- Turns by hand gear and moves a mower's cutter carrier up and down by 30 mm.
- Datum: carrier axis, and the ribs the ring stands on at z 0. A wall of 94.8 mm inside diameter surrounds its foot up to z 6. Ribs of the lid hold it down at z 45.4.
- Pinion: 20 teeth, module 2, 20 degrees, axis 70 mm away, teeth from z 37 to 45. Seen from above, its axis lies 106.6 degrees anticlockwise from one pair of the carrier's pegs. It comes down from above with the lid and turns 270 degrees; at either end of the turn a gap between its teeth faces the ring.
- Carrier: on each of two opposite sides a pair of 5 mm pegs, 8.8 mm apart in height, reaching to radius 42.2. Their middle goes from z 38 to z 8 as the ring turns clockwise, seen from above.
- Keep clear of everything within radius 37.1.
- 30 N along the axis, shared by both sides. A detent at the pinion holds the setting.
- Dry, ungreased, 20,000 a year.

The pinion and its distance fix the gear: 50 teeth. The ring therefore turns 270 x 20 / 50 = 108 degrees, and 30 mm of lift needs a lead of 100 mm. I choose acetal, which slides on the pegs and meshes without grease.

Inside stand two left-hand thread ribs, 2.8 mm thick, one for each pair of pegs, with 0.3 to 0.4 mm of play between them. Each rib covers 132 degrees, so the two never lie above one another. The mould draws straight, where overlapping threads would need an unscrewing core.

The wall is about 3.9 mm thick, relieved below each rib where the core stands. The foot is 93.8 mm across and turns freely in its 94.8 mm seat. At 45 mm high the ring has 0.4 mm of play under the lid. The teeth taper over their top 1.5 mm, so the pinion finds its gaps when the lid goes on.

The part in build123d (millimetres):

```python
"""Height ring, drawn with the carrier at its highest and the pegs along x.

The carrier's axis is x = y = 0; the ribs that the ring stands on, z 0 in the brief, are at z 150 here.
CUTTER and DIAL are the carrier's and the pinion's axes in the mower, and only give the pinion's direction.
"""

import math
from functools import cache
from build123d import *

CUTTER = (194, -67)
CUT_TRAVEL = 30
DIAL_X, GEAR_CENTRES, DIAL_TURN = 174, 70, 270
DIAL = (DIAL_X, round(CUTTER[1] + math.sqrt(GEAR_CENTRES**2 - (CUTTER[0] - DIAL_X) ** 2), 2))
RING_R, RING_Z, RING_TOP, THREAD_R, THREAD_T = 43, 150, 195, 37.5, 2.8
MODULE, PINION_TEETH, RING_TEETH, TOOTH_W, TOOTH_LEAD_IN = 2, 20, 50, 8, 1.5
RING_TURN = DIAL_TURN * PINION_TEETH / RING_TEETH
LEAD = CUT_TRAVEL * 360 / RING_TURN
FORK_Z = 188
MESH_ANGLE = math.degrees(math.atan2(DIAL[1] - CUTTER[1], DIAL[0] - CUTTER[0]))
GEAR_Z = RING_TOP - TOOTH_W


def tan(degrees):
    return math.tan(math.radians(degrees))


def polar(r, degrees, centre=(0, 0)):
    return centre[0] + r * math.cos(math.radians(degrees)), centre[1] + r * math.sin(math.radians(degrees))


def outline(corners, z=0, grow=0):
    """A closed line through corners (x, y, radius), moved outward by grow."""
    points = [Vector(c[0], c[1], z) for c in corners]
    sense = math.copysign(1, sum(a.X * b.Y - b.X * a.Y for a, b in zip(points, points[1:] + points[:1])))
    turns = []
    for k, p in enumerate(points):
        before, after = (p - points[k - 1]).normalized(), (points[(k + 1) % len(points)] - p).normalized()
        out = Vector(before.Y + after.Y, -before.X - after.X) * (sense / (1 + before.dot(after)))
        p, r = p + out * grow, corners[k][2] if len(corners[k]) > 2 else 0
        if not r:
            turns.append((p, None, p))
            continue
        r = max(r + grow * sense * math.copysign(1, before.cross(after).Z), 0.3)
        half = math.acos(before.dot(after)) / 2
        turns.append((p - before * r * math.tan(half), p + (after - before).normalized() * r * (1 / math.cos(half) - 1), p + after * r * math.tan(half)))
    edges = []
    for (start, middle, end), following in zip(turns, turns[1:] + turns[:1]):
        if middle is not None:
            edges.append(Edge.make_three_point_arc(start, middle, end))
        edges.append(Edge.make_line(end, following[0]))
    return Wire(edges)


def lathe(profile, at=(0, 0)):
    """A profile (r, z, radius) turned about the upright through at."""
    return Pos(*at) * Solid.revolve(Face(Plane.XZ * outline(profile)), 360, Axis.Z)


def post(at, d, z0, z1, draft=0.7):
    """A round post of diameter d at z0, narrowing by its draft toward z1."""
    return lathe([(0, z0), (d / 2, z0), (d / 2 - abs(z1 - z0) * tan(draft), z1), (0, z1)], at[:2])


def gear_outline(teeth, turn=0, backlash=0.3):
    """Involute teeth of 20 degrees, the first one pointing along turn."""
    pitch = MODULE * teeth / 2
    base, root, tip = pitch * math.cos(math.radians(20)), pitch - 1.25 * MODULE, pitch + MODULE
    involute = lambda r: math.degrees(math.tan(a := math.acos(min(base / r, 1))) - a)
    half = lambda r: math.degrees((math.pi * MODULE - backlash) / 4 / pitch) + involute(pitch) - involute(r)
    low, edges = max(base, root), []
    for k in range(teeth):
        a = turn + 360 * k / teeth
        flanks = [[polar(r, a + s * half(r)) for r in (low, (low + tip) / 2, tip)] for s in (-1, 1)]
        feet = [polar(root, b) for b in (a - half(low), a + half(low), a + 360 / teeth - half(low))]
        edges += [Edge.make_three_point_arc(*flank) for flank in flanks] + [Edge.make_line(flanks[0][2], flanks[1][2]), Edge.make_line(feet[1], feet[2])]
        if low > root:
            edges += [Edge.make_line(foot, flank[0]) for foot, flank in zip(feet, flanks)]
    return Face(Wire(edges))


def gear(teeth, turn, face, end):
    """Teeth from one face to the other end, where they taper to find their gaps."""
    full, lead_in = gear_outline(teeth, turn), math.copysign(TOOTH_LEAD_IN, end - face)
    narrow = scale(gear_outline(teeth, turn, 1.1), 1 - 2 / (MODULE * teeth), about=(0, 0, 0), mode=Mode.PRIVATE).face()
    taper = Solid.make_loft([Pos(Z=end - lead_in) * full.outer_wire(), Pos(Z=end) * narrow.outer_wire()], ruled=True)
    return Solid.extrude(Pos(Z=face) * full, (0, 0, end - lead_in - face)) + taper


def thread_rib(start):
    """One start of the ring's left-hand thread, which passes between a fork's pegs at every height, and the room that the core leaves under it."""
    h, ribs, rooms = THREAD_T / 2 / math.cos(math.atan(LEAD / (2 * math.pi * (RING_R - 3)))), [], []
    for k in range(13):
        u = k / 6 - 1
        a, wide = RING_TURN / 2 + u * (RING_TURN / 2 + 12), RING_TURN / 2 + u * (RING_TURN / 2 + 13)
        z, under = FORK_Z - LEAD * a / 360, FORK_Z - LEAD * wide / 360 - h
        ribs.append(Rot(Z=start + a) * Wire.make_polygon([(THREAD_R, 0, z - h - 1), (THREAD_R + 0.15, 0, z + h), (RING_R + 2, 0, z + h), (RING_R + 2, 0, z - h - 1)]))
        draft, lean = ((under - RING_Z + 1) * tan(angle) for angle in (0.9, 6))  # the mould shuts along the room's ends
        rooms.append(Rot(Z=start + wide) * Wire.make_polygon([(THREAD_R - 1, 0, under), (RING_R + 0.9, 0, under), (RING_R + 0.9 + draft, u * lean, RING_Z - 1),
                         (THREAD_R - 1, u * lean, RING_Z - 1)]))
    return Solid.make_loft(ribs), Solid.make_loft(rooms)


@cache
def make_height_ring():
    ribs, rooms = zip(*(thread_rib(start) for start in (0, 180)))
    with BuildPart() as ring:
        add(lathe([(0, RING_Z), (RING_R + 3.4, RING_Z), (RING_R + 3.9, RING_Z + 0.6), (RING_R + 4.4, GEAR_Z), (0, GEAR_Z)]))
        add(gear(RING_TEETH, MESH_ANGLE, GEAR_Z, RING_TOP))
        add(post((0, 0), 2 * RING_R, RING_Z - 1, RING_TOP + 1, -0.8), mode=Mode.SUBTRACT)
        add(list(ribs))
        add(list(rooms), mode=Mode.SUBTRACT)
    return ring.part


result = make_height_ring()
```
